- Closes the service hatch under a drone's foam body and carries its navigation board.
- Datum: the body's underside is z = 0, with z up; x = y = 0 below the hub.
- Hatch: 50 x 64 mm with 4 mm corners, centred at (0, 2), in foam 7 mm thick.
- Four posts end at z = 0, at (±20,−38) and (±13,53). Each takes a 2 mm thread-forming screw, 6 mm long, in a hole 5.4 mm deep.
- The cover also clamps the foam body upward against the lid that the posts belong to.
- Board: 42 x 32 mm, on a 6 mm soft pad glued down at (0,−11).
- Two ultrasonic transducers, 10 mm across, hang from the board at (±11,−18) down to z = −1. They need a free view of the floor.
- The electronics above need some air.
- 20 a year.

The foam cannot hold a screw, so the plate reaches past the hatch on all sides and is screwed to the four posts. Its overlap, 5 mm at the flanks and more at the ends, presses the foam upward. The posts end level with the foam, so a flat plate would stop on them with no squeeze, and a body milled slightly low would stay loose. The upper face of the overlap is therefore raised by 0.5 mm, all but a 7 mm circle round each screw hole, where the post seats.

The raised overlap is 1.9 mm thick. The rest of the plate, with the seats, is 1.4 mm thick, which leaves 4.6 mm of each screw in its post, short of the hole's end. A lip 2.2 mm high, 1.7 mm above the raised overlap, stands 0.3 mm inside the hatch. It finds the position while the screws are started overhead, and it stiffens the plate.

The transducers end 1 mm below the plate's upper face, inside its thickness. They look out through 12 mm holes with 1 mm free all round, so the soft pad can move without the sensors touching. Behind the pad, six slots of 16 x 1.8 mm let air in.

PA12 from the powder printer gives lip, holes and slots in one piece with no tool to pay for.

CAD program (CadQuery, mm):

```python
"""Belly cover. Closes the hatch; the sonars look through it"""

import cadquery as cq

SMALL_CLEAR = 2.4
TRAY_POSTS = [(20, -38), (-20, -38), (13, 53), (-13, 53)]  # the lid's posts, which the cover is screwed to
HATCH, HATCH_Y, BELLY_T = (50, 64), 2, 1.4
SQUEEZE, POST_SEAT = 0.5, 7  # the overlap's rise, and the circle left flat for each post
NAV_Y = -11
SONAR_D = 10
SONAR_X = 11
SONAR_Y = -7


def both_sides(half):
    """The corners of a symmetric outline from those of its +x half."""
    return [*half, *((-x, y) for x, y in reversed(half) if x)]


def rounded_block(width, length, height, radius):
    """A block standing on z = 0 over the hatch, with round upright edges."""
    return (
        cq.Workplane("XY", origin=(0, HATCH_Y, 0))
        .box(width, length, height, centered=(True, True, False))
        .edges("|Z")
        .fillet(radius)
    )


corners = both_sides([(23, -42.5), (30, -28), (30, 32), (17, 58)])
outline = cq.Sketch().polygon([*corners, corners[0]]).vertices().fillet(5)

cover = (
    cq.Workplane("XY")
    .placeSketch(outline)
    .extrude(-BELLY_T)
    .pushPoints(TRAY_POSTS)
    .circle(SMALL_CLEAR / 2)
    .cutBlind(-BELLY_T)
    .pushPoints([(-SONAR_X, NAV_Y + SONAR_Y), (SONAR_X, NAV_Y + SONAR_Y)])
    .circle(SONAR_D / 2 + 1)
    .cutBlind(-BELLY_T)
    .pushPoints([(x + dx, 20) for x in (-16, 16) for dx in (-4, 0, 4)])  # vents
    .slot2D(16, 1.8, 90)
    .cutBlind(-BELLY_T)
)

# the lip that locates it in the hatch
lip_block = rounded_block(HATCH[0] - 0.6, HATCH[1] - 0.6, 2.2, 3.7)
lip = lip_block.cut(rounded_block(HATCH[0] - 3, HATCH[1] - 3, 2.2, 2.5))

# the raised overlap presses the foam upward; the posts seat in its gaps
overlap = (
    cq.Workplane("XY")
    .placeSketch(outline)
    .extrude(SQUEEZE)
    .cut(lip_block)
    .cut(cq.Workplane("XY").pushPoints(TRAY_POSTS).circle(POST_SEAT / 2).extrude(SQUEEZE))
)

result = cover.union(overlap).union(lip)
```
